Two of these blades form one anticlockwise rotor of a 140 g toy quadcopter, each lifting 0.17 N in hover at 9,000 rpm and 0.30 N at 12,000 rpm. From the pivot axis at the face it stands on, the blade turns freely on a screw with a shoulder 2.4 mm in diameter and 3 mm long under a head 3.9 mm across and 1 mm high; the rotor axis is 4.5 mm away, the partner's pivot 9 mm, and the tip must stay within 55 mm of the pivot to clear the next rotor. For carrying, both blades must fold to lie side by side, and with two such rotors per aircraft the need is 400,000 a year.

Blades hit furniture and fingers, so I mould them in nylon (PA6), which bends before it breaks. The blade reaches 48.75 mm from the pivot. Its chord is widest, 13.6 mm, at 20 mm out, and its pitch falls from 18° near the root to 8° at the tip, because the tip moves faster.

The root boss is 5.5 mm across and 4 mm high. Its 2.55 mm bore and sunk head seat leave 0.15 mm of play both ways on the shoulder, so the tightened screw never clamps the blade.

The blade weighs about 0.53 g, with its centre 25 mm from the rotor axis. At 12,000 rpm (1,257 rad/s) it pulls 0.00053 × 0.025 × 1,257² = 21 N. Over about 5 mm² at the root that is some 4 MPa.

Folded beside its partner, the blade overlaps it in plan. The leading edge stands nearly 5 mm high and the trailing edge about 1 mm, so one passes over the other.

The part in FreeCAD (millimetres):

```python
"""Blade B."""

import math
import FreeCAD as App
import Part
from FreeCAD import Vector

BOSS_D = 5.5
BOSS_H = 4
SCREW_HEAD_D = 3.9
SHOULDER_SCREW_D = 2.4
SHOULDER_L = 3
BLADE_PLAY = 0.15
BLADE = ((1.6, 1.9, -1.9, 3.3, 7, 1.5), (3.5, 2.8, -2.6, 3.5, 12, 1.4), (6.5, 4.4, -4.1, 4, 17, 1.3), (10, 5.5, -5.9, 4.4, 18, 1.2),
         (15, 5.7, -7.4, 4.7, 17, 1.15), (20, 5.6, -8, 4.8, 16, 1.1), (26, 5.2, -7.9, 4.7, 14, 1.05), (32, 4.7, -7.2, 4.5, 12, 1),
         (38, 4.1, -6, 4.3, 10.5, 0.95), (44, 3.3, -4.2, 4, 9, 0.9), (48.8, 2.5, -2.6, 3.8, 8, 0.85))
CAMBER, TRAILING_T, TIP_CORNER = 0.04, 0.45, (1.5, 0.6)


def turned(points):
    """A solid of revolution about z, from its outline as (radius, z)."""
    outline = [Vector(r, 0, z) for r, z in points]
    face = Part.Face(Part.makePolygon(outline + outline[:1]))
    return face.revolve(Vector(0, 0, 0), Vector(0, 0, 1), 360)


def camber_line(row, f):
    """A point of a section's mean line: f runs from 0 at the nose to 1 at the tail."""
    x, lead, trail, z, pitch, _ = row
    chord = lead - trail
    return Vector(x, lead - f * chord, z - f * chord * math.tan(math.radians(pitch)) + 4 * CAMBER * chord * f * (1 - f))


def blade_section(row):
    """A cambered section with a round nose and a blunt tail."""

    def point(f, face):
        half = TRAILING_T / 2 * f + (row[-1] - TRAILING_T * 0.3) * 1.2 * math.sqrt(f) * (1 - f)
        return camber_line(row, f) + Vector(0, 0, face * half)

    stations = (1, 0.75, 0.5, 0.28, 0.12, 0.03)
    points = [*[point(f, 1) for f in stations], point(0, 0), *[point(f, -1) for f in stations[::-1]]]
    curve = Part.BSplineCurve()
    curve.interpolate(Points=points, Parameters=[float(i) for i in range(len(points))])
    return Part.Wire([curve.toShape(), Part.LineSegment(points[-1], points[0]).toShape()])


def make_blade_b():
    """Turns anticlockwise, seen from above."""
    (x0, lead0, trail0, *_), (x1, lead1, trail1, *_) = BLADE[-2:]
    # what rounds the tip
    outline = [Vector(x0, lead0 + 0.1, 0), Vector(x1 - 0.05, lead1 - 0.1, 0),
               Vector(x1 - 0.05, trail1 + 0.15, 0), Vector(x0, trail0 - 0.2, 0)]
    corners = Part.Face(Part.makePolygon(outline + outline[:1])).extrude(Vector(0, 0, 2 * BOSS_H))
    for corner, radius in zip(outline[1:3], TIP_CORNER):
        middle = corner + Vector(0, 0, BOSS_H)
        edges = [e for e in corners.Edges if (e.CenterOfMass - middle).Length < 1e-4]
        corners = corners.makeFillet(radius, edges)

    blade = Part.makeLoft([blade_section(row) for row in BLADE], True, False, False, 8)
    blade = blade.cut(Part.makeBox(3, 12, 2 * BOSS_H, Vector(x1 - 2, -6, 0)).cut(corners))
    boss = turned([(0, 0), (BOSS_D / 2 - 0.05, 0), (BOSS_D / 2, BOSS_H - 1), (BOSS_D / 2, BOSS_H - 0.15), (BOSS_D / 2 - 0.15, BOSS_H), (0, BOSS_H)])
    blade = blade.fuse(boss).removeSplitter()

    hole = Part.makeCylinder((SHOULDER_SCREW_D + BLADE_PLAY) / 2, 2 * BOSS_H + 1, Vector(0, 0, -1))
    counterbore = Part.makeCylinder((SCREW_HEAD_D + 0.2) / 2, 2 * BOSS_H, Vector(0, 0, SHOULDER_L - BLADE_PLAY))
    return blade.cut(hole).cut(counterbore).removeSplitter()


result = make_blade_b()
Part.show(result)
```
